- One side of the arc chute on an outdoor 12 kV, 100 A fuse switch. A blade snaps out through its slot; the walls must help quench the arc and let the gas out.
- Datum: on the root edge, midway between the bracket's two M4 screws, slot mid-plane z = 0. y runs to the mouth; this half lies on +z.
- Opposite half: meets at z = 0. Its 4.2 mm tapping screws reach z = 11 at (−11.5, 167), (−36, 62), (102, 75.5), (64.5, 25.5).
- Bracket: 3 mm plate in the slot up to y = 16 (25 within x ±13), M4 screws at (±23, 9).
- Contact finger: 26 mm wide, y 13 to 83.7, moving 1 mm outward. Its spring, 7 mm across, stands at (0, 68) from z = 2.3 to 10.5.
- Blade: 2 mm thick, hooking in over the +x edge from a pivot at (137, 40). At release the pivot is at (157, 128) and the tip's outer corner snaps from about y = 75 to 185, near x = 5. A spring hook 33 mm from the pivot must pass outside.
- −40 to +40 °C, rain, ice.
- 20,000 a year.

Acetal gives off gas in an arc, which helps to quench it, so the wall material does part of the work. At 20,000 a year the half is injection moulded, with the ribs, pocket and screw bosses formed in one shot.

Its slot face lies 2 mm from the mid-plane, which leaves the blade 1 mm. The chute runs on past y = 185, so the tip finishes its snap between the walls. From there the mouth flares at 30°, which leads in a blade that arrives off line and lets the gas out.

Raised lands close the slot along its lower sides, and the bracket's plate takes up most of it at the root. The +x edge stays open above about y = 88 for the blade. The four bosses bridge the slot, so they are centred outside the rim, clear of the blade.

The wall is 2.5 mm, or 2.2 mm square to the flare, stiffened by a diagonal grid of 2 mm ribs, thinner to limit sink marks. The usual rib is 50 to 60% of the wall; at 80% these still leave shallow sinks in the slot face, but a sink is a hollow and takes nothing from the blade's 1 mm of room. Sides have 0.6° of draft. The finger's pocket ends at y = 85.5, 1.8 mm beyond its tip, and a spigot centres the spring.

The part in FreeCAD (millimetres):

```python
"""Outer chute half."""

import FreeCAD as App
import Part
from FreeCAD import Vector
from math import cos, radians, sin, tan

CHUTE_EDGE = [(-31.5, 0, 2), (40, 0, 2), (108.5, 91, 30), (127.5, 146, 12), (102, 156, 12), (101, 193, 14), (19, 236, 24), (-6, 170, 100), (-31.5, 84, 60)]
SLOT, WALL, RIB_TOP, RIB_W, DRAFT = 4, 2.5, 10, 2, 0.6  # slot width, wall, rib height from the mid-plane, rib width, draft in degrees
RIB_NODE, RIB_PITCH, RIB_WAYS = (49.3, 122), 32.5, (99.5, 36.5)
NODE_D, EJECTOR_NODES = 4.2, [(i, j) for i in (-1, 0, 1) for j in (-1, 0, 1)]
FLARE_AT = (2, 190)
FLARE_WAY = 70
OUTER_FLARE = 30
POCKET_W, POCKET_L, POCKET_TOP, POCKET_RAMP = 33, 88, 13, 16
BOSSES = [(-11.5, 167), (-36, 62), (102, 75.5), (64.5, 25.5)]
BOSS_D = 10
BOSS_NEAR = 12.5
ROOT_SCREWS, M4_HOLE = [(-23, 9), (23, 9)], 4.5
PLATE_T = 3
SPRING_Y = 68


def polar(r, angle, start=(0, 0)):
    return start[0] + r * cos(radians(angle)), start[1] + r * sin(radians(angle))


def outline(corners, z=0):
    """A closed wire from its corners, (x, y) or (x, y, radius)."""
    points = [Vector(c[0], c[1], z) for c in corners]
    count = len(points)
    bends = []
    for i, p in enumerate(points):
        radius = corners[i][2] if len(corners[i]) > 2 else 0
        back = (points[i - 1] - p).normalize()
        ahead = (points[(i + 1) % count] - p).normalize()
        angle = back.getAngle(ahead) / 2
        reach = radius / tan(angle)
        middle = (back + ahead).normalize() * (radius / sin(angle) - radius)
        bends.append((p + back * reach, p + middle, p + ahead * reach))
    edges = []
    for i, (start, middle, end) in enumerate(bends):
        if start.distanceToPoint(end) > 1e-6:
            edges.append(Part.Arc(start, middle, end).toShape())
        edges.append(Part.LineSegment(end, bends[(i + 1) % count][0]).toShape())
    return Part.Wire(edges)


def grown(corners, by):
    """The corners, given counterclockwise, with every side moved outward."""
    points = [Vector(c[0], c[1], 0) for c in corners]
    moved = []
    for i, p in enumerate(points):
        a = (p - points[i - 1]).normalize()
        b = (points[(i + 1) % len(points)] - p).normalize()
        shift = by / (1 + a.dot(b))
        radius = corners[i][2] if len(corners[i]) > 2 else 0
        if radius:
            convex = a.x * b.y - a.y * b.x > 0
            radius = max(radius + (by if convex else -by), 0)
        moved.append((p.x + (a.y + b.y) * shift, p.y - (a.x + b.x) * shift, radius))
    return moved


def prism(corners, start, end, taper=0):
    base = outline(corners, start)
    if taper == 0:
        return Part.Face(base).extrude(Vector(0, 0, end - start))
    top = outline(grown(corners, -(end - start) * tan(radians(taper))), end)
    return Part.makeLoft([base, top], True, True)


def pierce(piece, places, d):
    """Holes right through the piece in hand."""
    return piece.cut([Part.makeCylinder(d / 2, 200, Vector(x, y, -100)) for x, y in places])


def flared(low, high, flare):
    """The layer between two heights, rising toward the chute's mouth."""
    rise = 100 * tan(radians(flare))
    section = [(-260, low), (0, low, 20), (100, low + rise), (100, high + rise), (0, high, 20), (-260, high)]
    place = App.Placement(Vector(*FLARE_AT, 0), App.Rotation(FLARE_WAY, 0, 90))
    return prism(section, -200, 200).transformed(place.toMatrix())


def pocket(wall):
    """The room for a finger, or with no wall its outside."""
    half, top = POCKET_W / 2 - wall, POCKET_TOP - wall
    block = prism([(-half, wall), (half, wall), (half, POCKET_L - wall, 3 - wall), (-half, POCKET_L - wall, 3 - wall)], 0, top, taper=DRAFT)
    ramp = prism([(0, RIB_TOP - wall), (2 * WALL, RIB_TOP - wall), (POCKET_RAMP, top), (0, top)], -POCKET_W, POCKET_W)
    return block.cut(ramp.transformed(App.Placement(Vector(), App.Rotation(90, 0, 90)).toMatrix()))


boss_high = BOSS_NEAR
boss_hole = 3.4
flare = OUTER_FLARE

tall, floor, step = 45, SLOT / 2 + WALL, RIB_PITCH / sin(radians(RIB_WAYS[0] - RIB_WAYS[1]))
inside = grown(CHUTE_EDGE, -WALL - 0.2)

cells = prism(inside, 0, tall, taper=-DRAFT).common(flared(floor, tall, flare))
for way in RIB_WAYS:
    place = App.Placement(Vector(*RIB_NODE, 0), App.Rotation(Vector(0, 0, 1), way))
    ribs = []
    for i in range(-2, 3):
        low, high = i * RIB_PITCH - RIB_W / 2, i * RIB_PITCH + RIB_W / 2
        rib = prism([(-200, low), (200, low), (200, high), (-200, high)], 0, tall, taper=DRAFT)
        ribs.append(rib.transformed(place.toMatrix()))
    cells = cells.cut(ribs)
nodes = [polar(i * step, RIB_WAYS[0], polar(j * step, RIB_WAYS[1], RIB_NODE)) for i, j in EJECTOR_NODES]
cells = cells.cut([Part.makeCone(NODE_D / 2, NODE_D / 2 - 0.4, tall, Vector(x, y, 0)) for x, y in nodes])
cells = cells.cut(pocket(0))

# they shut the slot along the -x edge to about y = 162 and the +x edge to about y = 88
lands = prism(CHUTE_EDGE, 0, SLOT / 2).cut(prism(inside, 0, SLOT / 2))
lands = lands.common(prism([(-40, 17), (36, 17), (36, 8), (130, 8), (130, 70), (-40, 185)], 0, SLOT / 2))

half = prism(CHUTE_EDGE, SLOT / 2, tall, taper=DRAFT)
half = half.common(flared(SLOT / 2, RIB_TOP, flare))
half = half.cut(cells)
half = half.fuse(pocket(0).common(flared(floor, tall, flare)).common(prism(inside, 0, tall))).removeSplitter()
half = half.fuse(lands).removeSplitter()
# pads that clamp the bracket
half = half.fuse([Part.makeCylinder(5, 1, Vector(x, y, PLATE_T / 2)) for x, y in ROOT_SCREWS]).removeSplitter()
half = half.cut(pocket(WALL))

# spigot for the finger's spring
spigot_at = Vector(0, SPRING_Y, POCKET_TOP - WALL - 3)
half = half.fuse(Part.makeCone(2.3, 2.6, 3, spigot_at)).removeSplitter()
half = half.cut(Part.makeCone(1.2, 1.1, 3, spigot_at))

bosses = []
for x, y in BOSSES:
    bosses.append(Part.makeCylinder(BOSS_D / 2, SLOT / 2, Vector(x, y, 0)))
    bosses.append(Part.makeCone(BOSS_D / 2, BOSS_D / 2 - 0.15, boss_high - SLOT / 2, Vector(x, y, SLOT / 2)))
half = half.fuse(bosses).removeSplitter()
half = half.cut([Part.makeCone(3, 3.3, 1, Vector(x, y, boss_high - 1)) for x, y in BOSSES])
half = pierce(half, BOSSES, boss_hole)
half = pierce(half, ROOT_SCREWS, M4_HOLE)

result = half.removeSplitter()
Part.show(result)
```
